The moving bar of a slide rule runs between two fixed bars. It must travel 250 mm each way, may come right out, and must go back in without catching.

Origin at the centre of the rule, x along it. The fixed bars are aluminium, 307 mm long and 2.5 mm thick, with inner edges at y = ±7.0. Each has a tongue on its mid-plane, 0.85 mm thick and 1.0 mm deep, thinning by 0.25 mm a flank over the last 6 mm. All faces must be flush. The slide runs in petroleum jelly.

At x = ±146.6 a leaf spring in the lower bar presses on the slide's edge with 3.2 N. An idle leaf stands 0.31 mm inside the line y = -6.96.

Scales are 250 mm long and centred. On the front: a decade folded at pi at the upper edge, a plain decade at the lower, and the reciprocals of both between them. On the back, read with the rule turned over about its long axis, from the top: squares, tangents, sines and a plain decade. The squares so lie beside the lower bar. No printing is available. Make 50,000 a year.

The slide is 6061-T6 sheet, the same metal as its neighbours, so heat doesn't change the fit. It is 13.92 mm wide, which leaves 0.08 mm for both seams together.

The grooves are 0.9 mm wide and 1.1 mm deep: 0.05 mm more than the tongue's thickness and 0.1 mm more than its depth. They leave lips of 0.8 mm, enough to carry ticks 0.17 mm deep.

The ends do the finding. Over the last 6 mm each edge falls away by 0.4 mm, more than the 0.31 mm of an idle leaf, so the slide meets the leaf on a ramp of about 4° and not on its end face. The grooves flare by 0.25 mm a flank over the same length, and the corners are rounded at 0.5 mm.

A 3 mm hole near each end locates the blank for edge-milling and engraving. The ticks, figures and names are cut through the paint and filled; the edges stay bare.

Ticks alone can't be read, so all eight scales have figures and a name, 1 mm high and cut 0.1 mm wide and 0.1 mm deep. The decades and squares are figured at the whole numbers, the tangents and sines in degrees. Room is tightest where two rows of figures share 2.66 mm between ticks, under the front's upper edge and over the back's lower one: that leaves 0.22 mm above, between and below them. The names stand 5 mm to the left of the scales: CF, CIF, CI and C on the front, B, T, S and C on the back.

The part in FreeCAD (millimetres):

```python
"""Slide. Its tapered ends find the gap between the stators, and take up a leaf spring gradually."""

import FreeCAD as App
import Part
from FreeCAD import Vector
from math import log10, pi, radians, sin, tan

LENGTH = 307
THICK = 2.5
SEAM = 7  # from the centre line to a stator's inner edge
RUNNING_GAP = 0.08  # both seams together
SLIDE_EDGE, SLIDE_END_R = SEAM - RUNNING_GAP / 2, 0.5
GROOVE_W, GROOVE_DEPTH = 0.9, 1.1
LEAD_L, LEAD_EDGE, LEAD_FLANK = 6, 0.4, 0.25  # lead-in at each end: its length, and how far the slide's edges and each flank fall away
TOOLING_D, TOOLING_X = 3, 147
SCALE = 250
TICK_W, TICK_ANGLE = 0.2, 60
TICK_DEPTH = TICK_W / 2 / tan(radians(TICK_ANGLE / 2))
MAIN, MINOR = (1, 1.5, 2.1), (0.7, 1.1, 1.6)  # lengths of fine, middle and long ticks
CIF_Y = 2.2
CI_Y = -2.7
T_Y = 1.8
S_Y = -2.2
FIGURE_H, FIGURE_W, FIGURE_DEPTH, FIGURE_PITCH = 1, 0.1, 0.1, 0.7  # height, width and depth of the strokes, pitch of characters side by side
FIGURE_OFF = 0.72  # from a scale's ticks to the middle of its figures
FIGURE_Y = SLIDE_EDGE - MAIN[2] - FIGURE_OFF  # figures of the scales at the edges
NAME_AT = -0.02  # place of a scale's name, left of its start
CHARACTERS = {  # the points each is drawn through, in a field 1 wide and 2 high; p is pi
    "0": [(0, 0), (1, 0), (1, 2), (0, 2), (0, 0)],
    "1": [(0.2, 1.6), (0.5, 2), (0.5, 0)],
    "2": [(0, 2), (1, 2), (1, 1), (0, 1), (0, 0), (1, 0)],
    "3": [(0, 2), (1, 2), (0.5, 1), (1, 1), (1, 0), (0, 0)],
    "4": [(0.75, 0), (0.75, 2), (0, 0.6), (1, 0.6)],
    "5": [(1, 2), (0, 2), (0, 1), (1, 1), (1, 0), (0, 0)],
    "6": [(1, 2), (0, 2), (0, 0), (1, 0), (1, 1), (0, 1)],
    "7": [(0, 2), (1, 2), (0.3, 0)],
    "8": [(0, 1), (0, 2), (1, 2), (1, 0), (0, 0), (0, 1), (1, 1)],
    "9": [(0, 0), (1, 0), (1, 2), (0, 2), (0, 1), (1, 1)],
    "p": [(0.2, 0), (0.2, 1.4), (0, 1.4), (1, 1.4), (0.8, 1.4), (0.8, 0)],
    "B": [(0.7, 1), (1, 1.5), (0.7, 2), (0, 2), (0, 0), (0.7, 0), (1, 0.5), (0.7, 1), (0, 1)],
    "C": [(1, 2), (0, 2), (0, 0), (1, 0)],
    "F": [(1, 2), (0, 2), (0, 0), (0, 1), (0.8, 1)],
    "I": [(0.5, 0), (0.5, 2)],
    "S": [(1, 2), (0.3, 2), (0, 1.6), (1, 0.4), (0.7, 0), (0, 0)],
    "T": [(0, 2), (1, 2), (0.5, 2), (0.5, 0)],
}
DECADE = [(100, 200, 1, 5, 10), (200, 400, 2, 10, 50), (400, 1000, 5, 10, 50)]
SQUARES = [(100, 200, 2, 10, 50), (200, 500, 5, 10, 50), (500, 1000, 10, 50, 100)]
SMALL_ANGLES = [(580, 2000, 10, 50, 100)]
TANGENTS = SMALL_ANGLES + [(2000, 4500, 20, 100, 500)]
SINES = SMALL_ANGLES + [(2000, 6000, 50, 100, 500), (6000, 8000, 200, 1000, 1000), (8000, 9000, 1000, 1000, 1000)]


def divided(bands, law):
    """{place from 0 to 1: rank} of a scale's ticks; rank 0 is fine, 1 middle, 2 long."""
    return {round(law(n / 100), 5): 2 if n % long == 0 else int(n % middle == 0)
            for start, end, fine, middle, long in bands for n in range(start, end + 1, fine)}


def folded(scale):
    """The same scale, moved left by the length of pi."""
    return {(u - log10(pi)) % 1: rank for u, rank in scale.items() if u < 1}


def inverted(scale):
    return {1 - u: rank for u, rank in scale.items()}


def repeated(scale, times):
    return {(k + u) / times: rank for k in range(times) for u, rank in scale.items()}


C = divided(DECADE, log10)
CI = inverted(C)
CF = {u: rank for u, rank in folded(C).items() if u < 1 - TICK_W / SCALE} | {0: 2, 1: 2}  # ends in the two pi marks
CIF = folded(CI)
A = repeated(divided(SQUARES, log10), 2)
T = divided(TANGENTS, lambda v: 1 + log10(tan(radians(v))))
S = divided(SINES, lambda v: 1 + log10(sin(radians(v))))
OVER = App.Placement(Vector(0, 0, 0), App.Rotation(Vector(1, 0, 0), 180))
SLIDE_ROWS = ([(CF, SLIDE_EDGE, -1, MAIN), (CIF, CIF_Y, -1, MINOR), (CI, CI_Y, 1, MINOR), (C, -SLIDE_EDGE, 1, MAIN)],
              [(A, SLIDE_EDGE, -1, MAIN), (T, T_Y, -1, MINOR), (S, S_Y, 1, MINOR), (C, -SLIDE_EDGE, 1, MAIN)])

# Figures and names on each face, as it is read: {place: text}, middle line
FIGURES = {log10(n): str(n)[0] for n in range(1, 11)}  # the decade ends in another 1
DEGREES = [6, 7, 8, 9, 10, 15, 20, 25, 30]
T_FIGURES = {1 + log10(tan(radians(v))): str(v) for v in DEGREES + [35, 40, 45]}
S_FIGURES = {1 + log10(sin(radians(v))): str(v) for v in DEGREES + [40, 50, 60, 70, 80, 90]}
FIGURE_ROWS = ([(folded(FIGURES) | {0: "p", 1: "p", NAME_AT: "CF"}, FIGURE_Y),
                (folded(inverted(FIGURES)) | {NAME_AT: "CIF"}, CIF_Y + FIGURE_OFF),
                (inverted(FIGURES) | {NAME_AT: "CI"}, CI_Y + MINOR[2] + FIGURE_OFF),
                (FIGURES | {NAME_AT: "C"}, -FIGURE_Y)],
               [(repeated(FIGURES, 2) | {NAME_AT: "B"}, FIGURE_Y),  # squares are named B on a slide
                (T_FIGURES | {NAME_AT: "T"}, T_Y + FIGURE_OFF),
                (S_FIGURES | {NAME_AT: "S"}, S_Y - FIGURE_OFF),
                (FIGURES | {NAME_AT: "C"}, -FIGURE_Y)])
FRONT = App.Placement()


def prism(points, direction):
    """The polygon through the points, extruded."""
    return Part.Face(Part.makePolygon(points + points[:1])).extrude(direction)


def placed(cutter, side, x, y):
    """A copy of the cutter, at x, y on one face of the bar."""
    copy = cutter.copy()
    copy.Placement = side * App.Placement(Vector(x, y, THICK / 2), App.Rotation())
    return copy


def vee(width, depth, length):
    """What cuts a vee groove into the plane z = 0, from the origin along +y."""
    return prism([Vector(-width, 0, depth), Vector(0, 0, -depth), Vector(width, 0, depth)], Vector(0, length, 0))


def engrave(bar, rows):
    """Cuts the ticks into both faces of the bar."""
    ticks = []
    for side, side_rows in zip((FRONT, OVER), rows):
        for scale, foot, way, lengths in side_rows:
            cutters = [vee(TICK_W, TICK_DEPTH, length) for length in lengths]
            ticks += [placed(cutters[rank], side, SCALE * u - SCALE / 2, foot + min(0, way * lengths[rank]))
                      for u, rank in scale.items()]
    return bar.cut(Part.Compound(ticks))


def drawn(path):
    """What cuts a character into the plane z = 0, centred on the origin, in straight strokes."""
    unit = (FIGURE_H - FIGURE_W) / 2
    points = [(unit * (x - 0.5), unit * (y - 1)) for x, y in path]
    strokes = []
    for (x0, y0), (x1, y1) in zip(points, points[1:]):
        reach = FIGURE_W / 2 / ((x1 - x0) ** 2 + (y1 - y0) ** 2) ** 0.5
        dx, dy = reach * (x1 - x0), reach * (y1 - y0)  # half a stroke's width, along it
        corners = [(x0 - dx + dy, y0 - dy - dx), (x1 + dx + dy, y1 + dy - dx),
                   (x1 + dx - dy, y1 + dy + dx), (x0 - dx - dy, y0 - dy + dx)]
        strokes.append(prism([Vector(x, y, -FIGURE_DEPTH) for x, y in corners], Vector(0, 0, 2 * FIGURE_DEPTH)))
    character = strokes[0]
    for stroke in strokes[1:]:
        character = character.fuse(stroke)
    return character.removeSplitter()


def inscribe(bar, rows):
    """Cuts the figures and names into both faces of the bar."""
    cutters = {character: drawn(path) for character, path in CHARACTERS.items()}
    figures = []
    for side, side_rows in zip((FRONT, OVER), rows):
        for texts, middle in side_rows:
            figures += [placed(cutters[character], side,
                               SCALE * u - SCALE / 2 + FIGURE_PITCH * (k - (len(text) - 1) / 2), middle)
                        for u, text in texts.items() for k, character in enumerate(text)]
    return bar.cut(Part.Compound(figures))


def tapered(width, fall):
    """Corners, clockwise, of a strip as long as the rule whose sides fall away toward both ends."""
    half = [(LENGTH / 2 - LEAD_L, width / 2), (LENGTH / 2, width / 2 - fall), (LENGTH / 2, fall - width / 2), (LENGTH / 2 - LEAD_L, -width / 2)]
    return half + [(-x, -y) for x, y in half]


bar = prism([Vector(x, y, -THICK / 2) for x, y in tapered(2 * SLIDE_EDGE, LEAD_EDGE)], Vector(0, 0, THICK))
corner_edges = [edge for edge in bar.Edges
                if edge.BoundBox.ZLength > THICK / 2 and abs(edge.CenterOfMass.x) > LENGTH / 2 - 0.01]
bar = bar.makeFillet(SLIDE_END_R, corner_edges)
for y in (-SLIDE_EDGE, SLIDE_EDGE):  # grooves with flared mouths
    bar = bar.cut(prism([Vector(x, y - GROOVE_DEPTH, z) for x, z in tapered(GROOVE_W, -LEAD_FLANK)],
                        Vector(0, 2 * GROOVE_DEPTH, 0)))
for x in (-TOOLING_X, TOOLING_X):
    bar = bar.cut(Part.makeCylinder(TOOLING_D / 2, THICK, Vector(x, 0, -THICK / 2)))

result = engrave(inscribe(bar, FIGURE_ROWS), SLIDE_ROWS)
Part.show(result)
```
